This pin carries the upper pressing roll of a tablet press, which pushes up with 64 kN, and lets a fitter with a spanner shift the roll 2 mm up or down. The roll's bearing has a 45 mm bore, is 25 mm wide and must be greased from the rear; the cast head holds the pin in two seats on one axis, 36 mm at the front and 55 mm at the rear, each reaching from 15.2 to 48 mm from the roll's middle plane. The head's rear face, at 48 mm, has M10 threads 38 mm above and below that axis, and everything must go in from the rear; 60 machines a year, in a dusty room.

To shift the roll, its journal sits 3 mm off the axis of the two seats. Turning the pin 42° either way moves the roll 3 x sin 42° = 2.0 mm.

The pin grows from 36 to 45 to 55 mm, so it enters from the rear. The offset journal reaches 25.5 mm from the axis and passes the 27.5 mm radius of the rear seat. It also covers the front neck all round, so the bearing slips over that.

The neck is the weakest place, 34.7 mm across in its grinding undercut: 32 kN x 16.6 mm / 4,116 mm³ = 129 MPa. I turn the pin from 42CrMo4, with the journal set over by its throw, and grind the seats.

The load tries to turn the pin with 64 kN x 3 mm = 192 N m. A 98 mm flange with two curved slots is therefore clamped by M10 screws at any setting. Behind it are 22 mm spanner flats and the grease nipple's thread; a drilled way leads to the journal.

The flats face up and down at the middle setting, so the spanner's handle points sideways and swings between the clamp screws. Even at 42° its middle line passes 38 x cos 42° = 28 mm from a screw's axis, and the screw's head takes up only 8 mm of that. Flats that faced sideways would point the handle up or down, at the screws. On 2 mm washers, the screws' heads reach 48 + 10 + 2 + 10 = 70 mm from the roll's middle plane, and the flats end at 72 mm, so only 2 mm of them would stand clear. The handle has room on one side only: on the other, the head's boss for its tie pillar stands 58 mm from the pin's axis.

The part in build123d (millimetres):

```python
"""Upper roll pin."""

import math
from build123d import *

X, Y, Z = Vector(1, 0, 0), Vector(0, 1, 0), Vector(0, 0, 1)
HERE = Location()
ADD = Mode.ADD
CUT = Mode.SUBTRACT
PLAY = 0.06  # a running fit, taken off the shaft
QUENCH_R = 0.5  # the least inside corner of a piece that is hardened
NIPPLE_D, GREASE_D = 8, 6.8  # the grease nipples' thread, and its tap drill, which runs on as the grease way
UNDERCUT_R, UNDERCUT_W, UNDERCUT_SLOPE = 0.6, 3.2, 15  # the grinding wheel's run-out, as deep as its radius


def tan(angle):
    return math.tan(math.radians(angle))


def at(x, y, z, way=Z):
    """A place whose own z points along way, and whose own y points up if it can."""
    return Plane((x, y, z), x_dir=X if abs(way.Z) == 1 else Z.cross(way), z_dir=way).location


ROLL_W = 30
ROLL_PIN_D = 45
ECCENTRIC = 3
MAIN_BEARING = (ROLL_PIN_D, 100, 25)
CROWN_W = 96
THROW = Pos(ECCENTRIC, 0, 0)  # from a roll's axis to that of its eccentric pin
CLEARANCE = {3: 3.4, 4: 4.5, 5: 5.5, 6: 6.6, 8: 9, 10: 11, 12: 13.5, 16: 17.5}


def outline(points):
    """A face through (x, y) or (x, y, corner radius)."""
    with BuildSketch() as s:
        Polygon(*[p[:2] for p in points], align=None)
        for x, y, r in [p for p in points if len(p) == 3]:
            fillet(s.vertices().sort_by_distance((x, y, 0))[0], r)
    return s.sketch


def arc_slot(r, a0, a1, width, centre=(0, 0)):
    with BuildSketch() as s:
        with BuildLine(mode=Mode.PRIVATE):
            path = CenterArc(centre, r, a0, a1 - a0)
        SlotArc(path, width)
    return s.sketch


def prism(sketch, z0, z1, place=HERE, mode=ADD):
    extrude(place * Pos(0, 0, z0) * sketch, z1 - z0, dir=Plane(place).z_dir, mode=mode)


def turn(profile, place=HERE, mode=ADD):
    """Revolves (r, z) or (r, z, corner radius) about the place's z."""
    revolve(place * (Plane.XZ * outline(profile)), Axis(place.position, Plane(place).z_dir), mode=mode)


def stepped(z, steps):
    points = []
    for d, to in steps:
        points, z = points + [(d / 2, z), (d / 2, to)], to
    return points


def broken(points, edge):
    """A profile with its two ends chamfered by edge, and its other outer corners by 0.5."""
    result = []
    for a, b, c in zip(*[map(Vector, points[k:]) for k in range(3)]):
        by = edge if 0 in (a.X, c.X) else min(edge, 0.5) * ((b - a).cross(c - b).Z > 0 and min(abs(b - a), abs(c - b)) > 0.9)
        result += [b + (other - b).normalized() * by for other in (a, c)] if by else [b]
    return [points[0], *[(p.X, p.Y) for p in result], points[-1]]


def rounds(z, *steps, place=HERE, edge=0):
    """Round steps (diameter, up to), rising from z."""
    turn(broken([(0, z), *stepped(z, steps), (0, steps[-1][1])], edge), place)


def bore(z, *steps, place=HERE, lead=(0, 0)):
    """A stepped bore; lead chamfers its two mouths."""
    (r0, z0), *middle, (r1, z1) = stepped(z, steps)
    low, high = [(r0 + lead[0], z0), (r0, z0 + lead[0])], [(r1, z1 - lead[1]), (r1 + lead[1], z1)]
    turn([(0, z0), *low[not lead[0]:], *middle, *high[not lead[1]:], (0, z1)], place, CUT)


def undercut(d, z, side, place=HERE):
    """Where a ground seat, which lies to that side of z, meets its shoulder."""
    floor, end = d / 2 - UNDERCUT_R, z + side * UNDERCUT_W
    run = side * UNDERCUT_R / tan(UNDERCUT_SLOPE)
    turn([(floor, z, UNDERCUT_R), (floor, end - run), (d / 2 + UNDERCUT_R, end + run), (d / 2 + UNDERCUT_R, z)], place, CUT)


def round_shoulder(built, z, r):
    """Rounds the inside corner where a turned step stands on the face at z."""
    fillet(built.edges().filter_by_position(Axis.Z, z - 0.1, z + 0.1).sort_by(SortBy.LENGTH)[0], r)


def flats(across, z0, z1, count=4, corner=(), start=0):
    for k in range(count):
        prism(outline([(across / 2, z0, *corner), (across, z0), (across, z1), (across / 2, z1)]), -across, across, Rot(0, 0, start + 360 * k / count) * FRONT_VIEW, CUT)


FRONT_VIEW = at(0, 0, 0, -Y)  # a sketch in x and z, drawn out toward -y


def grease_way(end, outlet=-MAIN_BEARING[2] / 2):
    """From the nipple in a pin's end to its journal."""
    turn([(0, outlet - 2 - 0.3 * GREASE_D), *stepped(outlet - 2, [(GREASE_D, end - 8), (NIPPLE_D, end)]), (0, end)], mode=CUT)
    bore(0, (3, 30), place=at(0, 0, outlet, X))


half = CROWN_W / 2
with BuildPart() as p:
    rounds(ROLL_W / 2 + 0.2, (55 - PLAY, half), (98, half + 10), (28, half + 24), edge=0.5)
    round_shoulder(p, half + 10, 0.8)
    rounds(-ROLL_W / 2, (ROLL_PIN_D - PLAY, ROLL_W / 2 + 0.2), place=THROW.inverse())
    turn([(0, -half), (17, -half), (18 - PLAY / 2, 1 - half), (18 - PLAY / 2, -ROLL_W / 2), (0, -ROLL_W / 2)])
    for d, z, place in ((55, half, HERE), (ROLL_PIN_D, ROLL_W / 2 + 0.2, THROW.inverse()), (36, -ROLL_W / 2, HERE)):
        undercut(d - PLAY, z, -1, place)
    flats(22, half + 11, half + 24, 2, [2 * QUENCH_R], 90)  # they face up and down, so that the spanner swings between the clamp screws
    for a in (90, 270):
        prism(arc_slot(38, a - 41.3, a + 41.3, CLEARANCE[10]), half, half + 10, mode=CUT)
    grease_way(half + 24)

result = p.part
```
